We need an adjustable end stop for a carriage that slides on a 20 mm hardened rod. The operator shifts it along the rod at each mould change, by hand and without tools, and it must then stay put.

Take the rod's axis as datum. The carriage's shock absorber runs parallel to the rod, 40 mm below it and 6 mm further outboard, and has a 12 mm cap. At the end of travel the cap's face is 25 mm short of the rear end of the carriage's rod boss, so the contact has to reach forward past that boss. It should also allow fine setting. Outboard, the frame's lip begins 26 mm from the rod's axis.

Braking 11 kg from 0.4 m/s against the air puts about 250 N on the contact. Quantity: 800 a year.

The stop has to grip a smooth rod and take 250 N at 40 mm from it. I mill it from 20 mm S235 plate. It swings with the beam but close to the swing axis, so steel's weight does little harm, and its threads are worked at every mould change.

The bore is 20.06 mm, which slides freely when open. A 2 mm slit runs outboard from it. A hole for a clamping lever crosses the slit from above, 17 mm from the rod's axis, and has its M6 thread below the slit. With 4 N m by hand the screw pulls about 3.3 kN. Two faces at a friction of 0.1 then hold 660 N or more.

A tail reaches down to an M8 thread on the absorber's axis. A long hexagon bolt in it reaches forward past the boss, gives the fine setting and is locked by a nut. The thread runs through the full 20 mm.

The outboard edge is 24 mm from the rod's axis, inside the frame's lip. Large radii on the inboard side follow the bore.

The model, in FreeCAD:

```python
"""Kick stop. Origin on its rod. It is clamped where the kick is to end, and the carriage's absorber meets a bolt in its tail."""

import math

import FreeCAD as App
import Part
from FreeCAD import Vector

X, Z = Vector(1, 0, 0), Vector(0, 0, 1)
CLEAR = {3: 3.4, 4: 4.5, 5: 5.5, 6: 6.6, 8: 9, 10: 11}
LEAD = 0.5
SLIT = 2
ROD_Y = 80
ROD_D = 20
BAR_HALF = 104
BAR_H = 36
CLAMP_Y = 17
COLLAR_T = 20
CLAMP_BORE = ROD_D + 0.06
REAR_DAMPER = (-86, -40)


def hole(shape, point, way, d, depth, lead=0):
    shape = shape.cut(Part.makeCylinder(d / 2, depth, point, way))
    if lead:
        shape = shape.cut(Part.makeCone(d / 2 + lead, d / 2, lead, point, way))
    return shape


def outline(points):
    """A polygon in the YZ plane with rounded corners; the third number of a point is its own radius."""
    corners = [Vector(0, p[0], p[1]) for p in points]
    arcs = []
    for i, corner in enumerate(corners):
        r = points[i][2]
        a = (corners[i - 1] - corner).normalize()
        b = (corners[(i + 1) % len(corners)] - corner).normalize()
        half = a.getAngle(b) / 2
        reach = r / math.tan(half)
        middle = corner + (a + b).normalize() * (r / math.sin(half) - r)
        arcs.append((corner + a * reach, middle, corner + b * reach))
    edges = []
    for i, (start, middle, end) in enumerate(arcs):
        edges.append(Part.Arc(start, middle, end).toShape())
        edges.append(Part.LineSegment(end, arcs[(i + 1) % len(arcs)][0]).toShape())
    return Part.Face(Part.Wire(edges))


def rod_clamp(shape, y, side, t):
    """A bore for a guide rod, slit outward, with a clamp screw from above."""
    shape = hole(shape, Vector(0, y, 0), X, CLAMP_BORE, t, LEAD)
    shape = shape.cut(Part.makeBox(t, 40, SLIT, Vector(0, min(y, y + side * 40), -SLIT / 2)))
    screw = Vector(t / 2, y + side * CLAMP_Y, BAR_H / 2)
    shape = hole(shape, screw, -Z, 6, BAR_H + 8)
    return hole(shape, screw, -Z, CLEAR[6], BAR_H / 2)


h, out, (y, z) = BAR_H / 2, BAR_HALF - ROD_Y, (REAR_DAMPER[0] + ROD_Y, REAR_DAMPER[1])
part = outline([(-out, h, 2), (h, h, 17), (h, -12, 17), (y + 10, z - 9, 7), (y - 8, z - 9, 7), (y - 8, -h, 6.5), (-out, -h, 2)]).extrude(X * COLLAR_T)
part = rod_clamp(part, 0, -1, COLLAR_T)
part = hole(part, Vector(0, y, z), X, 8, COLLAR_T)

result = part.removeSplitter()
Part.show(result)
```
